- Holds an oxygen sensor on an exhaust tube, 57.15 mm outside with a 1.6 mm wall.
- Datum: the point where the sensor's axis meets the tube's outside. From square to the tube, the axis leans 20° across it and then 25° along it.
- The tube has a 20 mm hole on this axis.
- Sensor: M18 x 1.5 thread, 8.5 mm long, all of it to be engaged. Its sealing ring is 22 mm across and needs a flat seat square to the thread. The tip lies 29 mm below the seat and must stand at least 9 mm into the gas.
- Tightened to 60 N m; gas at 850 °C, 0.5 bar, no leak allowed.
- 6,000 a year.

The lean governs this part. The axis ends up 32° off square, so the boss is much shorter on one side than on the other, and the short side must still hold the whole thread.

With the seat 14 mm above the datum, the thread is about 9 mm long at its shortest, enough for the sensor's 8.5 mm. A higher seat would pull the tip out of the gas; at 14 mm it stands about 10.5 mm in.

The boss is 25 mm across. After a 0.5 mm chamfer the seat is 24 mm wide, 1 mm more than the sealing ring all round, and 3.5 mm of metal separates the weld from the thread. On the long side the blank reaches 11 mm below the datum, because the tube's surface falls away by nearly that much there.

It is turned from 304 bar, the same family as an exhaust tube, so it welds readily. The saddle is milled to the tube's radius at the compound angle. The thread is tapped after welding, as the heat would distort it.

CAD program (CadQuery, mm):

```python
"""Sensor boss."""

import cadquery as cq

TUBE_D = 57.15
TUBE_R = TUBE_D / 2
SENSOR_CANT, SENSOR_LEAN = -20, 25  # across and along the tube
SENSOR_BOSS_D, SENSOR_BOSS_H, BOSS_CHAMFER = 25, 14, 0.5
SENSOR_THREAD = 18
SENSOR_BOSS_FOOT = 11

thread = SENSOR_THREAD
cant = SENSOR_CANT
lean = SENSOR_LEAN

tube = (
    cq.Workplane("YZ")
    .circle(TUBE_R)
    .extrude(TUBE_D / 2, both=True)
    .translate((0, 0, -TUBE_R))
    .rotate((0, 0, 0), (1, 0, 0), -cant)
    .rotate((0, 0, 0), (0, 1, 0), -lean)
)

boss = (
    cq.Workplane("XY", origin=(0, 0, -SENSOR_BOSS_FOOT))
    .circle(SENSOR_BOSS_D / 2)
    .extrude(SENSOR_BOSS_FOOT + SENSOR_BOSS_H)
    .faces(">Z")
    .chamfer(BOSS_CHAMFER)
    .faces(">Z")
    .workplane(origin=(0, 0, 0))
    .hole(thread)
    .cut(tube)
)

result = boss
```
